Needed: the gear on the motor that swings a palletizing robot about its waist. 300 a year. Distances run from the motor's flange along its shaft.
- Shaft: 32 mm, with a 10 mm key, a shoulder of 40 mm at 7, its end at 50, and an M8 thread in that end.
- Mating wheel: 110 teeth, module 2.5, 20°, straight, lying between 43 and 68. Centre distance 177.5 mm.
- Torque: 22 N m rated, 50 N m peak, reversing at every swing.
- The motor goes in with the gear on it, through a 92 mm hole that is 74 deep.
- Fitting and removal mustn't send any force through the motor's bearings.
- Runs in grease.

Centre distance and wheel leave 32 teeth: 177.5 × 2 / 2.5 - 110. The tips then measure 85 mm and pass the 92 mm hole. I make the teeth 29 mm wide, 2 more than the wheel at each side, so a small error in height costs no contact.

The bore slides onto the shaft, and nothing is pressed. Its inner seat lies at 51, 1 mm beyond the shaft's end, so a washer and an M8 screw pull the gear against the shoulder. With 25 kN, friction of 0.12 and a mean radius of 18 mm that face alone holds 54 N m, and the key is a reserve. Washer and head sink into a 46 mm counterbore.

The hub is 52 mm across, well under the tooth roots, so the hob runs out freely. The blank is turned from heat-treated 42CrMo4. The keyway is broached, the teeth are hobbed and induction hardened, and the bore is ground last, after any distortion.

The model, in CadQuery:

```python
"""Waist pinion."""

import math
import cadquery as cq

LEAD = 0.6  # lead-in chamfers


def polar(length, angle):
    return length * math.cos(math.radians(angle)), length * math.sin(math.radians(angle))


def spin(corners):
    """Revolves (radius, z) corners about the z axis."""
    return cq.Workplane("XZ").polyline(corners).close().revolve(360, (0, 0), (0, 1))


# the main motor's shaft
SHAFT = 32
REACH = 50
KEY = 10

MODULE = 2.5
PINION_TEETH = 32
BACKLASH = 0.12
PINION_SEAT = REACH + 1

start, neck, end = 7, 41, 70
hub = 52
relief = 46  # bore beyond the seat


def toothed(teeth, z0, z1):
    """An involute wheel of 20 degrees, with a tooth on +x."""
    pitch = MODULE * teeth / 2
    base, root, tip = pitch * math.cos(math.radians(20)), pitch - 1.25 * MODULE, pitch + MODULE

    def unwound(r):
        pressure = math.acos(min(1, base / r))
        return math.degrees(math.tan(pressure) - pressure)

    half = 90 / teeth - math.degrees(BACKLASH / 2 / pitch) + unwound(pitch)
    radii = [root + (tip - root) * k / 6 for k in range(7)]

    wheel = cq.Workplane("XY", origin=(0, 0, z0)).moveTo(*polar(root, unwound(root) - half))
    for k in range(teeth):
        middle = 360 * k / teeth
        rising = [polar(r, middle - half + unwound(r)) for r in radii]
        falling = [polar(r, middle + half - unwound(r)) for r in radii[::-1]]
        following = polar(root, 360 * (k + 1) / teeth - half + unwound(root))
        wheel = (
            wheel.spline(rising[1:], includeCurrent=True)
            .threePointArc(polar(tip, middle), falling[0])
            .spline(falling[1:], includeCurrent=True)
            .threePointArc(polar(root, middle + 180 / teeth), following)
        )
    return wheel.close().extrude(z1 - z0)


def gear_rim(teeth, z0, z1):
    tip = MODULE * (teeth + 2) / 2
    rim = toothed(teeth, z0, z1)
    for z, inward in ((z0, 1), (z1, -1)):
        rim = rim.cut(spin([(tip - LEAD - 1, z - inward), (tip + 1, z - inward), (tip + 1, z + inward * (LEAD + 1))]))
    return rim


bore = spin([
    (0, start),
    (SHAFT / 2 + LEAD, start),
    (SHAFT / 2, start + LEAD),
    (SHAFT / 2, PINION_SEAT - LEAD),
    (SHAFT / 2 + LEAD, PINION_SEAT),
    (relief / 2, PINION_SEAT),
    (relief / 2, end - LEAD),
    (relief / 2 + LEAD, end),
    (0, end),
])

# DIN 6885, 10 wide
keyway = cq.Workplane("XY", origin=(0, 0, start)).box(
    SHAFT / 2 + 0.3 * KEY + 0.3, KEY, end - start, centered=(False, True, False)
)

result = (
    cq.Workplane("XY", origin=(0, 0, start))
    .circle(hub / 2)
    .extrude(neck + 1 - start)
    .faces("<Z")
    .edges()
    .chamfer(LEAD)
    .union(gear_rim(PINION_TEETH, neck, end))
    .cut(bore)
    .cut(keyway)
)
```
